A range hood's glass canopy rests on a thin arched top plate. This part stiffens the plate from below and leads the canopy's load into the fan box. Positions are from the wall, the hood's centreline and its underside.

- Top plate: 1 mm steel, underside at radius 1,029 mm about a front-to-back axis, 59 mm high at the middle.
- Fan box: front face 268 mm from the wall. Two welded feet on the plate, 24 mm wide, 100 mm each side of centre, reach 15 mm back from that face.
- Load: 50 N up or down at 450 mm from centre, 480 mm from the wall.
- Keep clear of two lamps, 20 mm high and 56 mm across, 90 mm each side of centre and 304.5 mm from the wall; the filter, ending 256 mm from the wall; and a 21 mm grommet at 100 mm right, 241 mm from the wall.
- Warm, greasy steam.
- 30,000 a year.

The corner load acts 350 mm outside the fan box's foot, which makes 17.5 N·m. That calls for depth rather than thick metal, so the rib is an angle of 1 mm galvanised steel. Its short welding tabs are formed in the blanking die and its long bend is folded on the brake.

Its web is 32 mm deep at the middle and follows the arch down towards the ends, 220 mm out. A 12 mm flange stiffens the lower edge. The flange sits at 24 mm, 4 mm above the lamps, and points forward, away from the filter.

Eight tabs, 24 mm wide and 15 mm long, lie against the plate for spot welding. Two of them are directly under the fan box's feet, so foot, plate and rib join in one stack and the load does not have to cross loose sheet. Between tabs the web stays 3 mm below the plate. The strength of rib and plate together is to be tested with the corner loaded.

The part in FreeCAD (millimetres):

```python
"""Cross rib. Spot welded under the fan box's front wall; it carries the body's sides and the canopy in to the box"""

from math import asin, degrees
import FreeCAD as App
import Part
from FreeCAD import Vector

PLATE = 1.0
ARCH, CROWN = 1030, 60
RIB_W, RIB_Z, RIB_FLANGE, RIB_TABS, WELD_TAB = 440, 24, 12, (35, 100, 155, 205), 24  # cross rib under the top plate
BOX_D = 268
BOX_FLANGE = 15


def on_arch(part, x, y, lift=0):
    """The part at a place on the top plate, with z square to it."""
    return (
        part.translated(Vector(0, 0, ARCH + lift))
        .rotated(Vector(0, 0, 0), Vector(0, 1, 0), degrees(asin(x / ARCH)))
        .translated(Vector(0, y, CROWN - ARCH))
    )


def fold(outer, inner, t, width):
    """Bent sheet between the three points of its outer face and those of its inner face. The inside radius is t."""
    points = [Vector(-width / 2, y, z) for y, z in outer + inner[::-1]]
    sheet = Part.Face(Part.makePolygon(points + points[:1])).extrude(Vector(width, 0, 0))
    for corner, radius in ((inner[1], t), (outer[1], 2 * t)):
        middle = Vector(0, *corner)
        edge = min(sheet.Edges, key=lambda e: e.CenterOfMass.distanceToPoint(middle))
        sheet = sheet.makeFillet(radius, [edge])
    return sheet


rear = PLATE - BOX_D
tab = fold(
    [(BOX_FLANGE, 0), (0, 0), (0, -5)],
    [(BOX_FLANGE, -PLATE), (PLATE, -PLATE), (PLATE, -5)],
    PLATE,
    WELD_TAB,
)

# All that lies at least 3 mm below the top plate's underside
arch = Part.makeCylinder(
    ARCH - PLATE - 3, 4 * BOX_D, Vector(0, -2 * BOX_D, CROWN - ARCH), Vector(0, 1, 0)
)

rib = fold(
    [(rear - RIB_FLANGE, RIB_Z), (rear, RIB_Z), (rear, CROWN)],
    [(rear - RIB_FLANGE, RIB_Z + PLATE), (rear - PLATE, RIB_Z + PLATE), (rear - PLATE, CROWN)],
    PLATE,
    RIB_W,
).common(arch)

tabs = [on_arch(tab, s * x, -BOX_D, -PLATE - 0.05) for x in RIB_TABS for s in (-1, 1)]

result = rib.multiFuse(tabs).removeSplitter()
Part.show(result)
```
